A liquid filter hangs under a flat bracket that juts out from the top of an upright wall. The bracket needs a stay beneath it.
- Bracket and wall are PP, 12 mm thick, and meet at a right angle. Either may be grooved up to 3 mm deep.
- The bracket is 70 mm wide at the wall.
- The full filter weighs 4 kg, and its axis is 195 mm in front of the wall's face.
- The filter's head lies against the bracket's underside and reaches back to 125 mm from the wall's face. The stay must not touch it.
- The load is permanent, in air with traces of HF and HCl vapour.
- Each cabinet has two such filters: 80 stays a year.

The filter's 40 N act 195 mm from the wall, which makes 7.8 N m. The bracket alone, 70 x 12 mm, would carry at least 7,800 / 1,680 = 4.6 MPa there, day and night, in a plastic that creeps.

A three-cornered plate under the bracket's middle turns that moment into a push and a pull. Over its 100 mm of height below the bracket they are only about 78 N each.

It reaches 118 mm forward, as far as the filter's head allows with 7 mm to spare. The lower edge slopes, since the moment falls toward the filter, and leaves 12 mm of height below the bracket at the tip.

I rout it from the same 12 mm PP sheet as its neighbours, so that it can be hot-gas welded to both. Its top and back edges are 3 mm longer than the visible corner, and sit in grooves that hold it square for welding.

CAD program (OpenSCAD, mm):

```openscad
// Filter gusset.

$fn = 96;

SHEET = 12;
HOUSING = 3;

GUSSET_L = 118;
GUSSET_H = 100;

linear_extrude(SHEET)
    polygon([
        [HOUSING, HOUSING],
        [-GUSSET_L, HOUSING],
        [-GUSSET_L, -SHEET],
        [-SHEET, -GUSSET_H],
        [HOUSING, -GUSSET_H]
    ]);
```
